- Last gear of a welding robot's tool axis; it turns the hollow tool flange.
- Pinion: module 1, 17 teeth, 20 degrees, hardened, axis 50 mm away. The distance can be adjusted at assembly.
- It sits on a crossed roller bearing's inner ring, which has eight M5 threads on a 65 mm circle. The fixed outer ring begins at 84.4 mm diameter, in the same plane.
- The flange's ground 55 mm pilot stands 4 mm into it, and a slightly thinner tube goes on through it.
- Room above the bearing: 88 mm across and 11 mm high, greased.
- Torque 7 N m rated, 20 N m peak, at up to 125 rpm. Play shows directly at the torch.
- Teeth can't be ground in the shop.
- Yearly: 300.

A 50 mm centre distance with 17 teeth asks for 83 here, 85 mm over the tips.

The ring is thin, and quenching it after cutting would pull it out of round, with no way to grind it true. It is therefore made from tube of 42CrMo4, already tempered. The bore is ground, and the teeth are hobbed on it last, so they run true to the pilot. Rated torque gives 7 / 0.0415 = 170 N at the teeth, about 480 MPa on the flanks by estimate, against a hard pinion.

The ring is 10 mm high. Its lowest 1 mm is reduced to 77 mm, because the teeth would otherwise rub on the bearing's fixed outer ring. A 75 mm recess leaves a 4 mm web with eight 5.5 mm holes, and hides the M5 heads below the top face.

The teeth are cut 0.02 mm thin, half of the 0.04 mm of play that the mesh keeps.

The model, in build123d:

```python
"""Ring gear, about the tool axis z. Its face on the bearing lies at z = -79, as heights count from the robot's wrist centre."""

import math
from collections import namedtuple
from build123d import *

X, Y, Z = Vector(1, 0, 0), Vector(0, 1, 0), Vector(0, 0, 1)
UP = (Align.CENTER, Align.CENTER, Align.MIN)
CLEARANCE = {3: 3.4, 4: 4.5, 5: 5.5, 6: 6.6, 8: 9, 10: 11, 12: 13.5, 16: 18}
POINT = 0.3  # height of a drill's point, in diameters
LEAD = 0.5  # lead-in chamfer of seats and spigots
SPUR_PLAY = 0.04
FLANK_POINTS = 7
CENTRE_DEPTH = 1.8  # 60 degree centre holes in the shafts
Holes = namedtuple("Holes", "spots way d depth pitch counterbore countersink reamed pilot", defaults=(0, None, 0, False, 0))  # pitch: tapped; pilot: drilled on to this depth


def frame(at, z, x=None):
    return Location(Plane(Vector(at), x_dir=x or (Y if abs(Vector(z).X) > 0.9 else X), z_dir=z))


def polar(radius, angle):
    return radius * math.cos(math.radians(angle)), radius * math.sin(math.radians(angle))


def ring(place, d, count, z=0, start=0):
    return [(place * Pos(*polar(d / 2, start + 360 * k / count), z)).position for k in range(count)]


def clear(spots, way, screw, depth, **head):
    return Holes(spots, way, CLEARANCE[screw], depth, **head)


HOME = Location()
CROSS_ROLLER = (55, 120, 15)
CASE_Z = (-94, -62)
J6_MODULE = 1
J6_WHEEL = 83
J6_FACE = 10
ROLLER_Z = CASE_Z[0] + CROSS_ROLLER[2]
FLANGE_BOLTS = 65
ROLLER_SCREWS = 8
RING_TOP = ROLLER_Z + J6_FACE
FLANGE_D = 77
RING_RELIEF, RING_RECESS, RING_WEB = 1, 75, 4  # the teeth stand clear of the bearing's outer ring, and the screw heads lie in a recess
RING_SCREWS = clear(ring(HOME, FLANGE_BOLTS, ROLLER_SCREWS, ROLLER_Z, 22.5), Z, 5, RING_WEB + 1)
Round = namedtuple("Round", "start outside inside edge", defaults=((), LEAD))
RING_GEAR = Round(ROLLER_Z, [(FLANGE_D, ROLLER_Z + RING_RELIEF), (J6_MODULE * (J6_WHEEL + 2), RING_TOP)], [(CROSS_ROLLER[0], ROLLER_Z + RING_WEB), (RING_RECESS, RING_TOP)], 0.3)


def turned(profile):
    """A body of revolution about z through (radius, z) corners."""
    with BuildPart() as part:
        with BuildSketch(Plane.XZ):
            Polygon(*profile, align=None)
        revolve(axis=Axis.Z)
    return part.part


def drill(*tables):
    """Cuts tables of holes. Threads are plain, at their major diameter."""
    for h in tables:
        core = (h.d - h.pitch) / 2
        if h.pitch:
            wall = [(h.d / 2, 0), (h.d / 2, -h.depth), (core, -h.depth), (core, -h.pilot)]
        elif h.counterbore:
            wall = [(h.counterbore[0] / 2, 0), (h.counterbore[0] / 2, -h.counterbore[1]), (core, -h.counterbore[1]), (core, -h.depth)]
        elif h.countersink:
            wall = [(h.countersink / 2, 0), (core, core - h.countersink / 2), (core, -h.depth)]
        else:
            wall = [(core, 0), (core, -h.depth)]
        tool = turned([(0, 1), (wall[0][0], 1), *wall, (0, wall[-1][1] - 2 * POINT * core)])
        with Locations(*[frame(p, -Vector(h.way)) for p in h.spots]):
            add(tool, mode=Mode.SUBTRACT)


def flank(module, teeth, backlash):
    """One involute flank of a 20 degree tooth, root to tip, as (radius, angle from the tooth's middle)."""
    pitch, angle = module * teeth / 2, math.radians(20)
    base, root = pitch * math.cos(angle), pitch - 1.25 * module
    half = (math.pi * module - 2 * backlash) / (4 * pitch) + math.tan(angle) - angle
    low = max(base, root)
    radii = [low + (pitch + module - low) * k / (FLANK_POINTS - 1) for k in range(FLANK_POINTS)]
    return [(root, half)] * (root < base) + [(r, half - math.tan(math.acos(base / r)) + math.acos(base / r)) for r in radii]


def spur(module, teeth, thinned, z):
    """The outline of a spur gear with a tooth on +x."""
    side = flank(module, teeth, thinned)
    up, down, following = [[polar(r, turn + way * math.degrees(a)) for r, a in side] for turn, way in ((0, -1), (0, 1), (360 / teeth, -1))]
    with BuildLine(mode=Mode.PRIVATE) as tooth:
        for points in (up, down):
            Spline(*points[-FLANK_POINTS:])
            if len(points) > FLANK_POINTS:
                Line(*points[:2])
        Line(up[-1], down[-1])
        Line(down[0], following[0])
    return Plane.XY.offset(z) * Face(Wire([edge.rotate(Axis.Z, 360 * k / teeth) for k in range(teeth) for edge in tooth.edges()]))


def wall(r, inside=False):
    """The corners of one side of a turned piece, every outer edge chamfered."""
    steps, way, z, points = r.inside if inside else r.outside, -1 if inside else 1, r.start, []
    for k, (d, end) in enumerate(steps):
        low, high = (r.edge and (not 0 <= n < len(steps) or way * (d - steps[n][0]) > 2 * r.edge) for n in (k - 1, k + 1))
        points += [(d / 2 - way * r.edge, z), (d / 2, z + r.edge)] if low else [(d / 2, z)]
        points += [(d / 2, end - r.edge), (d / 2 - way * r.edge, end)] if high else [(d / 2, end)]
        z = end
    return points or [(0, r.start), (0, r.outside[-1][1])]


def round_piece(r, *holes, gear=None):
    with BuildPart() as part:
        with BuildSketch(Plane.XZ):
            Polygon(*wall(r), *wall(r, inside=True)[::-1], align=None)
        revolve(axis=Axis.Z)
        if gear:
            extrude(spur(*gear, r.start), amount=r.outside[-1][1] - r.start, dir=Z, mode=Mode.INTERSECT)
        if not r.inside:
            with Locations(frame((0, 0, r.outside[-1][1]), -Z)):
                Cone(CENTRE_DEPTH * math.tan(math.radians(30)), 0, CENTRE_DEPTH, align=UP, mode=Mode.SUBTRACT)
        drill(*holes)
    return part.part


result = round_piece(RING_GEAR, RING_SCREWS, gear=(J6_MODULE, J6_WHEEL, SPUR_PLAY / 2))
```
